A camera hangs and tilts in this part, which turns with a vertical neck above it. Datum: the tilt axis along x, with the neck's axis at x = 0.

The neck ends in a 12 mm shoulder at z = 71. Below it is an 8 mm threaded stud, 8 long, with flats 6.6 apart across x, and a thin nut 13 across flats. On the tilt axis two pivots bolt on from outside, their flanges seating at x = ±84. Each has a 9.97 mm pilot and two M2 screws at z = ±7.1.

The tilting parts reach x = ±80.5. Close to the neck's plane they sweep up to z = 51 between x = −38 and 6, 39 out to ±45, 34 out to ±65 and 30 out to ±72.

In a hard landing each pivot's bearing, at x = ±76.5, pulls down with 23 N. The tilt drive can put 1 N m into one pivot. Expect to make 50 a year.

A strip of sheet with four bends gives a light yoke without tooling. I use 5052, 2.5 mm thick and 18 wide. In a landing the weakest section is at the edge of the neck's shoulder: 23 N x 70.5 mm / 18.75 mm³ = 86 MPa, less than half of yield. A 1.5 mm strip would reach 240 MPa and bend for good.

The top is flat for 16.5 mm to each side, then falls at 33° to x = ±84. This follows the camera's sweep and leaves it free at every tilt, while the uprights stay short. They end 12 mm below the axis, with round ends.

The hole for the stud has two flats, so the neck's torque doesn't rest on the nut's friction. Both pivot holes are reamed to 10 mm in line after bending, because bends alone wouldn't align them. The M2 threads lie 14.2 mm apart, so 1 N m puts about 70 N on each screw.

The part in CadQuery (millimetres):

```python
"""Yoke. The origin lies on the neck's axis, 121 mm above the tilt axis."""

from math import radians, tan
import cadquery as cq

STUD_D = 8
STUD_FLATS = 6.6
TILT_DROP = 121
YOKE_T, YOKE_W, YOKE_TOP, YOKE_FLAT, YOKE_HALF, YOKE_SLOPE, YOKE_BELOW = 2.5, 18, -50, 16.5, 84, 33, 12
YOKE_SHOULDER = YOKE_TOP - (YOKE_HALF - YOKE_FLAT) * tan(radians(YOKE_SLOPE))
YOKE_BACK = [(YOKE_FLAT, YOKE_TOP), (YOKE_HALF, YOKE_SHOULDER), (YOKE_HALF, -TILT_DROP - YOKE_BELOW)]
YOKE_INSIDE = [
    (YOKE_FLAT - YOKE_T * tan(radians(YOKE_SLOPE / 2)), YOKE_TOP - YOKE_T),
    (YOKE_HALF - YOKE_T, YOKE_SHOULDER - YOKE_T * tan(radians((90 - YOKE_SLOPE) / 2))),
    (YOKE_HALF - YOKE_T, -TILT_DROP - YOKE_BELOW),
]
TRUNNION_SCREWS = (-7.1, 7.1)
TRUNNION_PILOT = 10
YOKE_END = YOKE_W / 2 - 1


def bent_block(half, radius):
    """A block under a symmetric outline with rounded bends; half is its right side, from the top."""
    return (
        cq.Workplane("XZ")
        .polyline([(-x, z) for x, z in reversed(half)] + half)
        .close()
        .extrude(YOKE_W / 2, both=True)
        .edges("|Y and (not <Z)")
        .fillet(radius)
    )


def stud_hole():
    """Two flats key the yoke to the neck."""
    return cq.Sketch().circle(STUD_D / 2 + 0.05).rect(STUD_FLATS + 0.1, YOKE_W, mode="i")


yoke = (
    bent_block(YOKE_BACK, 2 * YOKE_T)
    .cut(bent_block(YOKE_INSIDE, YOKE_T))
    .edges("|X")
    .edges("<Z")
    .fillet(YOKE_END)
)

stud = cq.Workplane("XY", origin=(0, 0, YOKE_TOP)).placeSketch(stud_hole()).extrude(-YOKE_T)

trunnion_holes = (
    cq.Workplane("YZ", origin=(0, 0, -TILT_DROP))
    .circle(TRUNNION_PILOT / 2)
    .pushPoints([(0, z) for z in TRUNNION_SCREWS])
    .circle(2 / 2)
    .extrude(1.5 * YOKE_HALF, both=True)
)

result = yoke.cut(stud).cut(trunnion_holes)
```
